An extraction hood hangs over the flux spray of a soldering machine. Its top and two end walls are one bent sheet of 1.2 mm steel; this part closes the hood's front. One a machine, 120 a year.

The bent sheet's outer contour, from the exhaust duct's axis and the hood's top face:
- the top runs from 130 mm left to 355 mm right;
- the left corner has a radius of 2.4 mm, the right one 60 mm;
- the left wall ends 135 mm down, the right wall 93 mm down.

Requirements:
- Keep flux mist in, with no gap along the bent sheet.
- Stay above the straight line between the two walls' lower edges: a sloping conveyor runs below and is tilted now and then.
- Carry only its own weight and slight suction.
- Resist alcohol-based flux mist and wiping.

Nothing here needs stiffness from folds, so it is one flat blank, laser cut from 1.2 mm DC01. That is the thickness of the sheet it joins, so both edges take the weld heat alike.

The blank follows the bent sheet's outer contour, 485 mm wide, and covers that sheet's end edge. The seam can then be welded from outside all the way round, and no mist gets past. Both corner radii are copied, 2.4 and 60 mm.

The lower edge runs straight from 135 mm down at the left to 93 mm down at the right. That is a rise of 5°, so it keeps the conveyor's clearance along the whole length and still closes as much of the front as it may.

The hood is painted after welding, which protects the plain steel from flux.

CAD program (build123d, mm):

```python
"""Hood side."""

import math
from build123d import *

COLLAR_X = (315, 1325)
SLOPE = 5
BOARD_Z = 794
THIN = 1.2
HOOD_X = (185, 670)
HOOD_TOP = 1060
HOOD_R = 60
HOOD_W = 115
UP = (0, 0, 1)
RIGHT = (1, 0, 0)
REAR = (0, 1, 0)


def at(x=0, y=0, z=0, up=UP, along=None):
    """A place whose z axis points along up and whose x axis points along along."""
    return Location(Plane((x, y, z), x_dir=along or (REAR if abs(up[0]) > 0.9 else RIGHT), z_dir=up))


def outline(*points):
    """A face through corners (a, b) or (a, b, radius)."""
    spots, ends, edges = [Vector(p[0], p[1]) for p in points], [], []
    for k, (p, spot) in enumerate(zip(points, spots)):
        back, on = (spots[k - 1] - spot).normalized(), (spots[(k + 1) % len(spots)] - spot).normalized()
        radius, half = p[2] if len(p) > 2 else 0, math.radians(back.get_angle(on)) / 2
        ends.append((spot + back * radius / math.tan(half), spot + on * radius / math.tan(half)))
        if radius:
            edges.append(Edge.make_three_point_arc(ends[k][0], spot + (back + on).normalized() * (radius / math.sin(half) - radius), ends[k][1]))
    edges += [Edge.make_line(a[1], b[0]) for a, b in zip(ends, ends[1:] + ends[:1]) if (a[1] - b[0]).length > 1e-6]
    return Face(Wire.combine(edges)[0])


def prism(face, axis, start, end, mode=Mode.ADD):
    """Extrudes a face along an axis. The face is drawn in (y, z) for "x", (x, z) for "y" and (x, y) for "z"."""
    plane, way = {"x": (Plane.YZ, RIGHT), "y": (Plane.XZ, REAR), "z": (Plane.XY, UP)}[axis]
    extrude(face.moved(Location(Vector(way) * start) * plane.location), amount=end - start, dir=way, mode=mode)


def conv(u=0, y=0, w=0, up=UP, along=None):
    """A place in the conveyor's axes."""
    return Pos(0, 0, BOARD_Z) * Rot(0, -SLOPE, 0) * at(u, y, w, up, along)


def hood_corners():
    """The hood from the side, about the duct's foot: its rim follows the slope."""
    left, right = [(x - COLLAR_X[0], conv(w=HOOD_W).position.Z + x * math.tan(math.radians(SLOPE)) - HOOD_TOP) for x in HOOD_X]
    return [right, (right[0], 0, HOOD_R), (left[0], 0, 2 * THIN), left]


with BuildPart() as side:
    prism(outline(*hood_corners()), "y", 0, THIN)

result = side.part
```
